Daylight is thrown up through a microscope's stage by either of two mirrors, a plane one for strong light and a concave one for weak. One frame holds both. Datum: the centre of its tilt axis.

- Mirrors: glass, each 44 mm across and 2 mm thick, back to back and facing outward. Their faces must lie protected below the frame's edges.
- It tilts on two pins along one diameter. Each pin needs a 2 mm hole and goes 3.2 mm in; its 0.6 mm collar stays outside.
- The sprung fork that holds the pins is 48.2 mm wide inside.
- It turns right over. The nearest obstacle, a screw head, is 27.4 mm below the axis.
- It should balance, as only light friction holds the tilt.
- No stray reflections; occasional splashes. 1,500 a year.

Fork and collars leave 48.2 - 2 x 0.6 = 47 mm, so that is the outside diameter. Turned over, the rim sweeps a radius of 23.6 mm, well clear of the screw head.

Each mirror has its own recess, 44.3 mm across and 2.2 mm deep. The glass lies 0.2 mm below the edge, with room round it for elastic cement, and rests on a shoulder 2 mm wide round the 40 mm bore. Neither mirror depends on the other to stay in.

Between the recesses the ring is 4.6 mm thick and 3.5 mm deep radially. That leaves 1.3 mm above and below each pin hole, and the 3.2 mm pins don't reach the bore. The section is the same on both sides of the axis, so the rim itself balances.

It is turned from 6061 aluminium, 9 mm high, with the outer edges leaning in slightly. The two holes are drilled in one pass so that they line up, and black paint kills reflections.

The model, in CadQuery:

```python
"""Mirror rim."""

import cadquery as cq

RIM_D, RIM_H, RIM_EDGE = 47, 9, (0.5, 2)  # its edges lean in: across, and along the axis
RIM_BORE, RECESS_D, RECESS_DEEP = 40, 44.3, 2.2  # each mirror is cemented on a shoulder of its own
TRUNNION_D = 2
MIRROR_SEAT = RIM_H / 2 - RECESS_DEEP

across, along = RIM_EDGE
rim = (
    cq.Workplane("XZ")
    .polyline([
        (RIM_BORE / 2, 0), (RIM_D / 2, 0), (RIM_D / 2, RIM_H / 2 - along), (RIM_D / 2 - across, RIM_H / 2),
        (RECESS_D / 2, RIM_H / 2), (RECESS_D / 2, MIRROR_SEAT), (RIM_BORE / 2, MIRROR_SEAT),
    ])
    .close()
    .revolve(360, (0, 0, 0), (0, 1, 0))
    .mirror("XY", union=True)
)
trunnions = cq.Workplane("YZ").circle(TRUNNION_D / 2).extrude(RIM_D, both=True)

result = rim.cut(trunnions)
```
